Background: the rear of a trolley cabinet is closed by one panel, which is also the main brace against lengthwise racking, because the front is a door.

- Datum: centre of the opening, on the rear faces of the two posts.
- Opening: 377 mm between posts, narrowed to 367 mm by small stops from 4 mm inwards; 300 mm between deck rims.
- Pilot holes of 3.3 mm in the posts' rear faces at x = ±213, at heights ±122 and ±133; any of them may be used, with 4.2 × 16 screws.
- The panel may reach 20 mm into the cabinet and stand 15 mm out behind the posts, screw heads included.
- Racking force: 200 N along the top.
- Goods lean and knock against the inside.
- Regular wiping and rinsing.
- Quantity: 10,000 a year.

Racking sets the fixing. A force of 200 N over 300 mm of height needs 200 × 300/426 = 141 N along each post, about 70 N for each of two screws; keeping the posts straight adds up to 100 × 300/266 = 113 N. Using the outer holes, at ±133, spreads the four screws as far as the posts allow.

Flanges 3 mm thick lie on the posts. Between them a shallow pan, 375 mm wide, enters the opening with 1 mm a side. It stiffens the sheet and helps to locate it. Four horizontal beads, each 296 × 40 mm and 5 mm high, keep the broad face from drumming. The panel reaches 8.5 mm inwards from the posts' rear faces.

It is moulded in PP with a wall of about 3 mm. Beads have 45° sides and every hole lies along the pull, so a plain two-part mould makes it. Three shallow round spots mark the inner face.

The part in CadQuery (millimetres):

```python
"""Back panel. z points into the cabinet; z = 0 is the flanges' outer face, 3 mm behind the posts' rear faces."""

import cadquery as cq

WALL = 3
ROOT_R = 1
DRAFT = 1
CLEAR = 4.8
CABINET = 476
CORNER = 5
POST_H = 300
POST_X = (25, CABINET - 25)
PANEL_H = POST_H - 1.5
BACK_W, BACK_D, BEAD, BEAD_H, BEAD_PITCH = 375, 6.5, (296, 40), 5, 66
SPOT_D, SPOT_PITCH, SPOT_Y = 13, 83, -133
DOOR_X = CABINET / 2 - POST_X[0]
LEAF_SCREWS = (122, 133)


def pad(size, z0, height, r, draft=DRAFT, blend=0):
    """Rectangular pad or pocket, with corners of radius r, narrowing upwards; blend rounds the top edges."""
    plan = cq.Sketch().rect(*size).vertices().fillet(r)
    body = cq.Workplane("XY", origin=(0, 0, z0)).placeSketch(plan).extrude(height, taper=draft)
    return body.faces(">Z").edges().fillet(blend) if blend else body


beads = [(0, (k - 1.5) * BEAD_PITCH) for k in range(4)]
bead = pad(BEAD, BACK_D, BEAD_H, 16, 45, blend=5)
bead_pocket = pad((BEAD[0] - 2, BEAD[1] - 2), BACK_D - WALL, BEAD_H, 15, 45, blend=2)

panel = pad((BACK_W, PANEL_H), 0, BACK_D, 4, blend=2)
for x, y in beads:
    panel = panel.union(bead.translate((x, y, 0)))
panel = panel.union(
    pad((2 * DOOR_X + 20, 2 * LEAF_SCREWS[1] + 20), 0, WALL, CORNER)  # flanges on the rear posts
)
panel = panel.cut(pad((BACK_W - 2 * WALL, PANEL_H - 2 * WALL), 0, BACK_D - WALL, 1.5, blend=ROOT_R))
for x, y in beads:
    panel = panel.cut(bead_pocket.translate((x, y, 0)))

result = (
    panel.copyWorkplane(cq.Workplane("XY", origin=(0, 0, BACK_D)))
    .pushPoints([(k * SPOT_PITCH, SPOT_Y) for k in (-1, 0, 1)])
    .circle(SPOT_D / 2)
    .cutBlind(-0.4, taper=30)
    .copyWorkplane(cq.Workplane("XY"))
    .pushPoints([(s * DOOR_X, t * LEAF_SCREWS[1]) for s in (-1, 1) for t in (-1, 1)])
    .circle((CLEAR + 1) / 2)
    .cutBlind(WALL)
)
```
